- Guides a three-wire lead out of a small servo case, keeps dust out and takes pulls off the solder joints.
- Datum: the lead's axis, at the outer face of the end wall. Sizes in mm.
- Wires: three side by side, each 1.2 across.
- Wall: 1.1 thick, with a notch from 1.2 above the axis to 1.8 below, where a lid closes it. Width 5.4 at the axis; the sides narrow upward by 4 degrees each.
- Inside: a circuit board has a notch 7.4 wide, whose bottom lies 2.27 in from the datum.
- Outside: at most 2 of projection, and as low as possible, because the case is tilted through a tight opening with this end.
- -20 to 60 °C, dust, handling; 200,000 a year.

It has to squeeze the wires when the lid closes, so I draw the neck larger than its notch and the slot smaller than the lead. The neck is 3.3 mm high for a 3.0 mm notch, and the slot 3.4 x 1.0 mm for wires of 3.6 x 1.2. Above and below the wires, 2.3 mm of rubber is pressed into 1.8, about a fifth. That grip keeps a light pull away from the solder.

A flange on each side of the wall holds it in place. The inner one is 0.9 mm thick and stays 0.2 mm clear of the board's notch. The outer one projects 1.5 mm, tapers, and rises only 0.2 mm above the notch, so it gets in the way as little as possible when the case is tilted.

NBR stands up to grease and handling. The piece is pressed between two mould halves round a blade that leaves the slot.

The model, in build123d:

```python
"""Grommet. Drawn free, before case and lead squeeze it. Its origin lies on the lead's axis, in the outer face of the case's end wall."""

import math
from build123d import *

DRAFT = 0.5
SHUT_DRAFT = 4  # slope of the notch's sides, and so of the neck's
WALL = 1.1
FIT = 0.05  # the neck is this much longer than the wall is thick
EDGE_R = 0.6
SEAT_Z = 2.6
DECK_UNDER_Z = 21.8
BOARD_T = 1.0
MOTOR_L = 18.0
BOARD_Z = DECK_UNDER_Z - MOTOR_L - BOARD_T  # the board lies against the motor's end cap
WIRE_D = 1.2
WIRE_Z = BOARD_Z + BOARD_T + WIRE_D / 2
GROMMET_NECK_W, GROMMET_RIM, GROMMET_OUT, GROMMET_IN, GROMMET_TAPER = 5.4, 0.7, 1.5, 0.9, 12
GROMMET_H, GROMMET_BROW = 3.0, 0.2  # low, so that the case tilts through its tray
NECK_SQUEEZE, WIRE_SQUEEZE = 0.3, 0.2  # together a fifth of the rubber round the lead
GROMMET_SLOT = (3 * WIRE_D - WIRE_SQUEEZE, WIRE_D - WIRE_SQUEEZE)


def lean(height, angle=DRAFT):
    return height * math.tan(math.radians(angle))


middle = SEAT_Z + GROMMET_H / 2 - WIRE_Z
with BuildPart() as grommet:
    with BuildSketch(Plane.YZ):
        with Locations((0, middle)):
            Trapezoid(GROMMET_NECK_W + NECK_SQUEEZE + lean(GROMMET_H, SHUT_DRAFT), GROMMET_H + NECK_SQUEEZE, 90 - SHUT_DRAFT)
    extrude(amount=WALL + FIT)
    with BuildSketch(Plane.YZ):
        with Locations((0, middle + (GROMMET_BROW - GROMMET_RIM) / 2)):
            RectangleRounded(GROMMET_NECK_W + 2 * GROMMET_RIM, GROMMET_H + GROMMET_RIM + GROMMET_BROW, EDGE_R)
    extrude(amount=-GROMMET_OUT, taper=GROMMET_TAPER)
    with BuildSketch(Plane.YZ.offset(WALL + FIT)):
        with Locations((0, middle + GROMMET_RIM / 2)):
            RectangleRounded(GROMMET_NECK_W + 2 * GROMMET_RIM, GROMMET_H + GROMMET_RIM, EDGE_R)
    extrude(amount=GROMMET_IN)
    with BuildSketch(Plane.YZ):
        SlotOverall(*GROMMET_SLOT)
    extrude(amount=GROMMET_OUT + WALL, both=True, mode=Mode.SUBTRACT)

result = grommet.part
```
